A small air cylinder must carry its ratings on its polished stainless barrel.

- The barrel is 26.5 mm in diameter.
- Measured from the barrel's middle, the surface beyond 20 mm each way must stay free for switch straps.
- The text needs a field of at least 30 x 18 mm, readable from the side where the air ports are.
- It may cover no more than a third of the circumference.
- It is wiped with damp cloths and must not lift at the edges.
- Make 10,000 a year, applied by hand.

PET film stands up to damp wiping better than paper, and at 0.1 mm thick it bends easily to a 26.5 mm barrel. Blank film would carry no ratings, so they are printed on it before it is cut, by thermal transfer with a resin ribbon, which stands damp wiping. The print keeps to a field of 30 x 18 mm, 3 mm from the label's ends and 1.5 mm from its long edges. The program leaves the print out, as it has no shape. The label is cut from self-adhesive film with a steel-rule die, then rolled on by hand.

It is 36 mm long, so it ends 18 mm each side of the middle and leaves the strap areas free. Its 21 mm width covers 91° of the barrel, about a quarter turn, so the text can be read from the port side. The corners have a 1.5 mm radius, because a cloth catches a square corner first.

CAD program (build123d, mm):

```python
"""Label. Self-adhesive rating label, drawn without its print, curved to the barrel, facing +X."""

from math import degrees
from build123d import *

BARREL_D = 26.5
LABEL_L, LABEL_W, LABEL_R, LABEL_T = 36, 21, 1.5, 0.1

wrap = degrees(2 * LABEL_W / BARREL_D)
with BuildPart() as label:
    with BuildSketch(Plane.XZ.rotated((0, 0, -wrap / 2))):
        with Locations((BARREL_D / 2, 0)):
            Rectangle(LABEL_T, LABEL_L, align=(Align.MIN, Align.CENTER))
    revolve(axis=Axis.Z, revolution_arc=wrap)
    fillet(label.edges().sort_by(SortBy.LENGTH)[:4], LABEL_R)

result = label.part
```
